Oil must stay inside the iron housing of a robot's forearm joint where a hollow shaft comes out. This ring holds the seal there. Heights are from the housing's screwed face, outward.

- Housing: a spigot of 229.85 mm diameter, 3 mm high, and eight M10 threads, 23 mm deep, on a 264 mm circle, two of them 22.5° to either side of the top. A bearing's outer ring, 210 mm across, ends flush with the spigot.
- Shaft: 170 mm diameter, turning at up to 170°/s.
- Seal: 170x200x13 mm.
- The next link turns past at 31 mm. It has a notch at the top, on a 128 mm radius, that marks the joint's zero; a matching mark is needed.
- The bearing needs no support from this ring.
- IP67, wet grit.
- 1,500 a year.

Nothing loads this ring except its seal, so aluminium is enough: A356, sand-cast, 326 mm across and 27 mm high. That leaves 4 mm to the turning link.

A seal must sit true to its shaft. The 230 mm seat for the housing's spigot and the 200 mm seat for the seal are therefore bored in one chucking. The spigot seat has 0.15 mm of play and is 3.3 mm deep. The extra 0.3 mm keeps the ring off the spigot and the bearing, so it bears on its screwed face alone, where sealant keeps the oil in.

In front of the seal a 9 mm lip closes in to about 3 mm from the shaft and keeps coarse grit off the rubber. The M10 heads sink 14 mm, clear of the moving link, with 13 mm of metal under them. At the top, between two screws, a notch 8 mm wide marks zero.

The part in build123d (millimetres):

```python
"""Collar. z = 0 is the housing's screwed face and z points outward, so TOP is the face toward the turning link; on the robot, +y is up."""

import math
from functools import cache
from typing import NamedTuple
from build123d import *

SHOULDER_X, SHOULDER_Z = 320, 780
LOWER_ARM, ELBOW_RISE, FOREARM, FLANGE_X = 1075, 200, 1142.5, 200
POSE = {1: 0, 2: 22, 3: 7, 4: 32, 5: 92, 6: 0}
STOCK, DRAFT, LEAD = 3, 1.5, 1  # machining stock on castings, their draft in degrees, lead-in chamfer of seats
CLEAR = {3: 3.4, 4: 4.5, 5: 5.5, 6: 6.6, 8: 9, 10: 11, 12: 13.5, 16: 17.5, 20: 22, 24: 26}
HEAD = {3: 5.5, 4: 7, 5: 8.5, 6: 10, 8: 13, 10: 16, 12: 18, 16: 24, 20: 30}  # ISO 4762
MARK = (20, 8, 3)  # each axis has two notches, which line up at its zero: there the motor's turn count is set
LUG_LONG = 20
LUG_BARREL = 6
EARTH_LEAD = 4


class Motor(NamedTuple):
    """A servo motor along z: flange face at 0, shaft toward -z."""
    size: str
    across: float  # over the flats of the octagon
    corner: float  # cut off each corner
    pcd: float
    bolt: int
    spigot: float
    flange: float
    stator: float
    rotor: float
    stack: tuple  # from, to
    winding: float  # overhang of the potted end turns, which keep 5 mm of air to all metal
    housing_end: float
    shield_end: float
    cover_end: float
    tie: tuple  # thread, radius, length
    front_bearing: tuple  # bore, outside, width
    rear_bearing: tuple
    seal: tuple
    nose_bore: tuple  # diameter, depth
    cross_pin: tuple  # diameter, length
    brake: tuple  # diameter, length
    plug_angle: float = 24


LARGE = Motor("Large", 220, 50, 265, 12, 100, 20, 190, 122, (50, 147), 21, 194, 262, 320, (8, 108, 200), (40, 80, 18), (30, 62, 16), (40, 62, 7), (24, 32), (6, 36), (140, 36), 18)
MEDIUM = Motor("Medium", 170, 40, 205, 10, 80, 18, 146, 90, (45, 141), 18, 175, 246, 304, (8, 84, 180), (25, 52, 15), (20, 47, 14), (25, 40, 7), (16, 24), (5, 24), (104, 30))
SMALL = Motor("Small", 130, 31, 156, 8, 80, 16, 114, 76, (38, 107), 13, 132, 175, 0, (6, 64, 140), (25, 52, 15), (20, 47, 14), (25, 40, 7), (16, 24), (5, 24), (92, 26))
WAVE_WASHER = 2  # as fitted behind the rear bearing
RESOLVER = (10, 37, 16)  # size 15: bore, outside, width
PLUG = (22, 26, 28)
CENTRE_GEAR, INPUT_GEAR_1 = 300, 60
STAGES = [(4, 53, 14, 0.3), (2.5, 71, 14, 0.3), (1.5, 87, 14, 0.3)]  # module, wheel, pinion, the pinion's shift
FLOOR = 28
TRAIN_ANGLES = {4: (34, -10, -25), 5: (169, 225, 139)}
DECK_TOP = 445
MOTOR_1_Z = DECK_TOP + 9
MOTOR_1_ANGLE = 145
MOTOR_2_Y = 250
TRUNNION, BALANCER_Y, CRANK = (-350, 650), -215, 190
MOTOR_3_Y = -52
CASE_FLOOR = -180
FRONT_BEARING = (140, 210, 45)
TUBE_HEAD = 170
COLLAR, COLLAR_HIGH, COLLAR_SCREWS = 326, 27, (264, 8, 10)
COLLAR_SPIGOT, COLLAR_GRIP, COLLAR_SEAL = (230, 3), 13, (TUBE_HEAD, 200, 13)
COLLAR_RELIEF = 0.3  # over the spigot's end, so that the collar bears on its screwed face alone
GEAR_FLOOR = -133
MOTOR_6_X = 69
TOP, BOTTOM = Plane.XY, Plane((0, 0, 0), (1, 0, 0), (0, 0, -1))
LEFT = Plane((0, 0, 0), (1, 0, 0), (0, 1, 0))
FRONT, REAR = Plane((0, 0, 0), (0, 1, 0), (1, 0, 0)), Plane((0, 0, 0), (0, 1, 0), (-1, 0, 0))


def on(side, level, u=0, v=0):
    """A place on a side of a piece, with its z pointing out of that side."""
    return Location(side) * Pos(u, v * round(sum(side.y_dir)), level * round(sum(side.z_dir)))


def polar(radius, angle, about=(0, 0)):
    return about[0] + radius * math.cos(math.radians(angle)), about[1] + radius * math.sin(math.radians(angle))


def ring(place, pcd, count, start=None):
    """Places on a circle; the first lies half a step off the x axis unless start is given."""
    return [place * Pos(*polar(pcd / 2, (180 / count if start is None else start) + 360 * k / count)) for k in range(count)]


def belt(corners, grow=0):
    """The taut line round circles (u, v, r), anticlockwise: for each its centre, radius, and the angles where the line meets and leaves it."""
    mid = [sum(c[k] for c in corners) / len(corners) for k in (0, 1)]
    corners = sorted(corners, key=lambda c: math.atan2(c[1] - mid[1], c[0] - mid[0]))
    leave = [math.degrees(math.atan2(b[1] - a[1], b[0] - a[0]) - math.acos((a[2] - b[2]) / math.dist(a[:2], b[:2])))
             for a, b in zip(corners, corners[1:] + corners[:1])]
    return [(c[:2], c[2] + grow, leave[k - 1], leave[k - 1] + (leave[k] - leave[k - 1]) % 360) for k, c in enumerate(corners)]


def seen_from(side, corners):
    return [(u, v * round(sum(side.y_dir)), r) for u, v, r in corners]


def outline(side, level, corners, grow=0):
    """The face inside the taut line round the corners."""
    if len(corners) == 1:
        return on(side, level, *corners[0][:2]) * Face(Wire.make_circle(corners[0][2] + grow))
    arcs, edges = belt(seen_from(side, corners), grow), []
    for (centre, r, a, b), (centre2, r2, a2, _) in zip(arcs, arcs[1:] + arcs[:1]):
        edges += [Edge.make_three_point_arc(*(polar(r, t, centre) for t in (a, (a + b) / 2, b))), Edge.make_line(polar(r, b, centre), polar(r2, a2, centre2))]
    return on(side, level) * Face(Wire(edges))


def slab(side, level, corners, high, edge=0, grow=0, draft=DRAFT):
    """An outline raised from a level toward its side, drafted, with its far edge rounded."""
    with BuildPart() as part:
        extrude(outline(side, level, corners, grow), high, dir=side.z_dir, taper=draft)
        if edge:
            fillet(part.faces().sort_by(Axis((0, 0, 0), side.z_dir))[-1].edges(), edge)
    return part.part.solid()


def spun(profile, place=Pos()):
    """A solid of revolution about z through (diameter, z) points."""
    with BuildPart() as part:
        with BuildSketch(Plane.XZ):
            with BuildLine():
                Polyline([(d / 2, z) for d, z in profile], close=True)
            make_face()
        revolve(axis=Axis.Z)
    return place * part.part.solid()


def remove(*solids):
    add(list(solids), mode=Mode.SUBTRACT)


class Round(NamedTuple):
    """A ring from inner to outer diameter, cleared from top down to bottom. fit: its "bore" or its "spigot" is finished and chamfered at z = 0; of a "mouth" only the chamfer is cut."""
    name: str
    place: Location
    outer: float
    inner: float
    top: float
    bottom: float
    fit: str = ""
    lead: float = LEAD

    def solids(self):
        outer, inner = [(self.outer, self.bottom), (self.outer, self.top)], [(self.inner, self.top), (self.inner, self.bottom)]
        if self.fit in ("bore", "mouth"):
            outer[self.fit == "bore":] = [(self.outer, -self.lead), (self.outer + 2 * (self.lead + self.top), self.top)]
        if self.fit == "spigot":
            inner[:1] = [(self.inner, self.top), (self.inner - 2 * self.lead - 0.2, 0.1), (self.inner, -self.lead)]
        return [spun(outer + inner, self.place)]


def facing(name, place, d, inner=0, over=STOCK + 1):
    return Round(name, place, d, inner, over, 0)


def seat(name, place, d, depth, cored=None, lead=LEAD, over=0.1):
    """A fitting bore; cored: the diameter that is open already, if not the usual stock under it."""
    return Round(name, place, d, d - 2 * STOCK - 4 if cored is None else cored, over, -depth, "bore", lead)


class Holes(NamedTuple):
    """Holes of diameter d, depth deep to the drill's shoulder, entered from over. thread: (diameter, pitch, depth); sink: a flat-bottomed (diameter, depth)."""
    name: str
    places: list
    d: float
    depth: float
    thread: tuple = None
    sink: tuple = None
    reamed: bool = False
    over: float = 0

    @property
    def cone(self):
        """Drills over 25 are flat."""
        return 0.3 * self.d * (self.d <= 25)

    def solids(self):
        steps = [s for s in (self.sink, self.thread and self.thread[::2], (self.d, self.depth)) if s]
        tops = [self.over + 0.2] + [-depth for _, depth in steps]
        wall = [point for (d, depth), top in zip(steps, tops) for point in ((d, top), (d, -depth))]
        hole = spun([(0, tops[0]), *wall, (0, -self.depth - self.cone)])
        return [place * hole for place in self.places]


def passing(name, places, d, depth, sunk=None, **more):
    """Clearance holes for screws of thread d, counterbored by sunk."""
    return Holes(name, places, CLEAR[d], depth + 1, sink=None if sunk is None else (HEAD[d] + 2 if d > 5 else HEAD[d] + 1.5, sunk), **more)


class Keyseat(NamedTuple):
    name: str
    place: Location
    long: float
    wide: float
    deep: float

    def solids(self):
        ends = [(0, way * (self.long - self.wide) / 2, self.wide / 2) for way in (-1, 1)]
        return [self.place * slab(TOP, -self.deep, ends, self.deep + 1, draft=0)]


def zero_mark(name, place, radius, angle=0):
    """A notch that points away from the place's axis."""
    return Keyseat(name, place * Pos(*polar(radius, angle)) * Rot(0, 0, angle - 90), *MARK)


def train(axis):
    """Centres of the output wheel, the two intermediate shafts and the motor."""
    centres = [(0, ELBOW_RISE) if axis == 4 else (0, 0)]
    for (module, wheel, pinion, _), angle in zip(STAGES, TRAIN_ANGLES[axis]):
        centres.append(polar(module * (wheel + pinion) / 2, angle, centres[-1]))
    return centres


SHOULDER = (SHOULDER_X, SHOULDER_Z)
MOTOR_AT = {1: Rot(0, 0, MOTOR_1_ANGLE) * Pos((CENTRE_GEAR + INPUT_GEAR_1) / 2 + 1, 0, MOTOR_1_Z) * Rot(0, 0, 180),
            2: on(LEFT, MOTOR_2_Y, *SHOULDER) * Rot(0, 0, 180),
            3: on(LEFT, MOTOR_3_Y),
            4: on(FRONT, CASE_FLOOR + FLOOR, *train(4)[3]) * Rot(0, 0, -90),
            5: on(LEFT, GEAR_FLOOR + FLOOR, *train(5)[3]),
            6: on(REAR, MOTOR_6_X) * Rot(0, 0, 180)}
MOTOR = {1: LARGE, 2: LARGE, 3: LARGE, 4: MEDIUM, 5: SMALL, 6: SMALL}
REACH = math.dist(TRUNNION, SHOULDER)
EYE_AT = tuple((t - s) * CRANK / REACH for t, s in zip(TRUNNION, SHOULDER))
COLLAR_WORK = [facing("joint face", on(BOTTOM, 0), COLLAR + 6, FRONT_BEARING[1] - 20), seat("spigot seat", on(BOTTOM, 0), COLLAR_SPIGOT[0], COLLAR_SPIGOT[1] + COLLAR_RELIEF, TUBE_HEAD - 2, LEAD / 2),
               seat("seal seat", on(BOTTOM, COLLAR_SPIGOT[1] + COLLAR_RELIEF), COLLAR_SEAL[1], COLLAR_SEAL[2] + 2 - COLLAR_RELIEF, TUBE_HEAD - 2),
               passing("screws", ring(on(TOP, COLLAR_HIGH), *COLLAR_SCREWS[:2]), COLLAR_SCREWS[2], COLLAR_HIGH, COLLAR_HIGH - COLLAR_GRIP), zero_mark("zero mark", on(TOP, COLLAR_HIGH), 132, 90)]


@cache
def collar_casting():
    with BuildPart() as part:
        add(slab(TOP, -STOCK, [(0, 0, COLLAR / 2)], COLLAR_HIGH + STOCK, 8))
        remove(spun([(0, -5), (194, -5), (193, 15), (TUBE_HEAD + 7, 15), (TUBE_HEAD + 6, 33), (0, 33)]))
    return part.part


def plug_at(m, way):
    return polar(m.brake[0] / 2 - 1, way * m.plug_angle)


def bearing_span(m):
    """Where a motor's front and rear bearings begin, and the floor that its brake is screwed to."""
    rear = m.shield_end - 7 - WAVE_WASHER - m.rear_bearing[2]
    return 5, rear, rear - 1


def lead_holes(m):
    """For the winding's and the brake's lead, under the power plug."""
    return polar(min(m.brake[0] / 2 + 5, m.stator / 2 - 8), m.plug_angle), polar(m.brake[0] / 2 - 7, m.plug_angle + 6)


def motor_earth(m):
    """On the rear shield, its lug toward the power plug."""
    return on(TOP, m.shield_end, -28, round(plug_at(m, 1)[1]) + 6)


BASE = Rot(0, 0, -90)
FRAME = BASE * Rot(0, 0, POSE[1])
ARM = FRAME * Pos(SHOULDER_X, 0, SHOULDER_Z) * Rot(0, POSE[2], 0)
HOUSING = ARM * Pos(0, 0, LOWER_ARM) * Rot(0, POSE[3], 0)
WRIST = HOUSING * Pos(FOREARM, 0, ELBOW_RISE) * Rot(POSE[4], 0, 0)
TILT = WRIST * Rot(0, POSE[5], 0)
TOOL = TILT * on(FRONT, FLANGE_X) * Rot(0, 0, POSE[6])
EYE = (FRAME.inverse() * ARM * Pos(EYE_AT[0], 0, EYE_AT[1])).position
BALANCER = FRAME * Pos(TRUNNION[0], BALANCER_Y, TRUNNION[1]) * Rot(0, -math.degrees(math.atan2(EYE.Z - TRUNNION[1], EYE.X - TRUNNION[0])), 0)
LINK = {"base": BASE, "frame": FRAME, "lower arm": ARM, "arm housing": HOUSING, "forearm": WRIST, "tilt housing": TILT, "flange": TOOL, "balancer": BALANCER}
CABLES = []
EARTH_COLOUR = "green rubber"


def via(link, *points, frame=None):
    """Corners that a link holds, in its coordinates or those of frame."""
    return [(link, ((frame or LINK[link]) * Pos(*p)).position) for p in points]


def rounded(corners):
    """Stations (link, point, direction) along straight runs, with the widest arcs that fit at the corners."""
    legs = [b - a for (_, a), (_, b) in zip(corners, corners[1:])]
    ways = [leg.normalized() for leg in legs]
    halves = [0, *(math.tan(math.radians(a.get_angle(b)) / 2) for a, b in zip(ways, ways[1:])), 0]
    room = [min(leg.length / max(a + b, 1e-6), 300) for leg, a, b in zip(legs, halves, halves[1:])]
    stations = [(*corners[0], ways[0])]
    for (link, corner), a, b, half, radius in zip(corners[1:], ways, ways[1:], halves[1:], map(min, room, room[1:])):
        middle = [(link, corner + (b - a).normalized() * radius * (math.hypot(1, half) - 1), (a + b).normalized())] if half > 0.3 else []
        stations += [(link, corner - a * radius * half, a), *middle, (link, corner + b * radius * half, b)]
    return [*stations, (*corners[-1], ways[-1])]


def lay(d, finish, stations):
    stations = [s for s, before in zip(stations, [None, *stations]) if not before or (s[1] - before[1]).length > 0.5]
    CABLES.append({"d": d, "finish": finish, "through": [[link, [round(v, 2) for v in p], [round(v, 4) for v in heading]] for link, p, heading in stations]})


def cable(d, finish, *corners):
    lay(d, finish, rounded([corner for group in corners for corner in group]))


MOTOR_LINK = {1: "frame", 2: "frame", 3: "arm housing", 4: "arm housing", 5: "forearm", 6: "tilt housing"}


def in_motor(axis, *points):
    return via(MOTOR_LINK[axis], *points, frame=LINK[MOTOR_LINK[axis]] * MOTOR_AT[axis])


def to_lug(link, place, straight):
    """From straight before an earth lug into its barrel."""
    return via(link, *[(x, 0, LUG_BARREL / 2) for x in (LUG_LONG + straight, LUG_LONG)], frame=place)


for axis, m in MOTOR.items():
    for hole, d, end, finish in zip(lead_holes(m), (5, 3), (m.stack[1] + m.winding, bearing_span(m)[2]), ("black rubber", "red rubber")):
        cable(d, finish, in_motor(axis, (*hole, m.shield_end), (*hole, end)))
    u, v = plug_at(m, -1)
    cable(3, "white rubber", in_motor(axis, (u - PLUG[0] / 2, v + 8, m.shield_end + 6), (*polar(RESOLVER[1] / 2, -m.plug_angle), m.shield_end + 6)))
    cable(EARTH_LEAD, EARTH_COLOUR, to_lug(MOTOR_LINK[axis], LINK[MOTOR_LINK[axis]] * MOTOR_AT[axis] * motor_earth(m), u - PLUG[0] / 2 - motor_earth(m).position.X - LUG_LONG))
casting = collar_casting()
work = COLLAR_WORK

with BuildPart() as part:
    add(casting)
    for feature in work:
        remove(*feature.solids())

result = part.part
```
